A robot's elbow housing has a window in its flat back, 130 x 72 mm, through which cables are reached. A removable cover must close it and shed the housing's heat to still air. It lies in a groove 106.6 mm wide and 6.9 mm deep at its sides that starts at the housing's rear end; measured from there, the window's centre is at 93 mm and the groove gives room for 195 mm of length. Farther on it has no end wall, but runs out on the housing's sloping front.

Under the cover goes a heat-conducting gasket, 0.4 mm thick when pressed. The housing has four M3 threads, at 24 and 162 mm from the rear end and 47 mm either side of the centreline. The outside must be nearly flush, because the arm passes close to cartons, and nothing may snag. Build 150 a year for dusty halls.

Cooling asks for fins and the flush outside allows only 6.5 mm of height, so the cover is a low finned profile. Every section along it is the same, which makes it an extrusion: 6063-T6, sawn to 190 mm, drilled, countersunk and bevelled at the front end. A year's need is under 30 m of profile.

The base is 2.5 mm thick and the grooves are 4 mm deep. Thirteen of them, 4.5 mm wide, leave 2 mm fins between. Their sides add 13 x 2 x 4 = 104 mm to a width of 106 mm, so the bare surface nearly doubles. The heat shed doesn't: in still air the warm film over a face of this size is over 10 mm thick and fills such small grooves, and radiation leaves only through their open width. For still air, reckon with a flat cover of 106 x 190 mm, and take what the fins add as a small reserve.

A solid land 12 mm wide runs along each edge. It gives the M3 heads full depth to sink into, and the gasket a stiff edge to seal under. The cover overlaps the window by 17 mm at the sides and at least 28 mm at the ends. On its gasket its long edges lie flush with the housing. Its front end can't: the groove runs out there, and a square sawn end would stand 6.9 mm above the floor, where a carton's corner or film can snag on the fins. So the top of that end has a bevel of 5.5 mm at 45 degrees over the whole width, up which they slide. It leaves an edge 1 mm thick, whose top is 1.4 mm above the floor with the gasket.

The model, in CadQuery:

```python
"""Elbow fin cover."""

import cadquery as cq

COVER = (190, 106)
RIBS = 13
FIN_T = 6.5
FIN_BASE = 2.5
FIN_LAND = 12
FIN_BEVEL = 5.5  # on the front end, where the groove runs out and cartons could snag
CLEARANCE = {3: 3.4, 4: 4.5, 5: 5.5, 6: 6.6, 8: 9, 10: 11, 12: 13.5, 16: 17.5}
SUNK_HEAD = 2.24


def row_of(pitch, count):
    return [pitch * (k - (count - 1) / 2) for k in range(count)]


def cover_screws():
    return [(x, side * (COVER[1] - FIN_LAND) / 2) for x in (24, COVER[0] - 28) for side in (1, -1)]


def fin_section():
    half, pitch = COVER[1] / 2, (COVER[1] - 2 * FIN_LAND + 2) / RIBS
    grooves = [
        point
        for y in row_of(-pitch, RIBS)
        for point in (
            (y + pitch / 2 - 1, FIN_T),
            (y + pitch / 2 - 1, FIN_BASE),
            (y - pitch / 2 + 1, FIN_BASE),
            (y - pitch / 2 + 1, FIN_T),
        )
    ]
    return [(-half, 0), (half, 0), (half, FIN_T), *grooves, (-half, FIN_T)]


end = COVER[0]

cover = (
    cq.Workplane("YZ")
    .polyline(fin_section())
    .close()
    .extrude(end)
    .copyWorkplane(cq.Workplane("XY", origin=(0, 0, FIN_T)))
    .pushPoints(cover_screws())
    .cskHole(CLEARANCE[3], SUNK_HEAD * 3, 90)
)

bevel = (
    cq.Workplane("XZ")
    .polyline([(end - FIN_BEVEL, FIN_T), (end, FIN_T - FIN_BEVEL), (end, FIN_T)])
    .close()
    .extrude(COVER[1], both=True)
)

result = cover.cut(bevel)
```
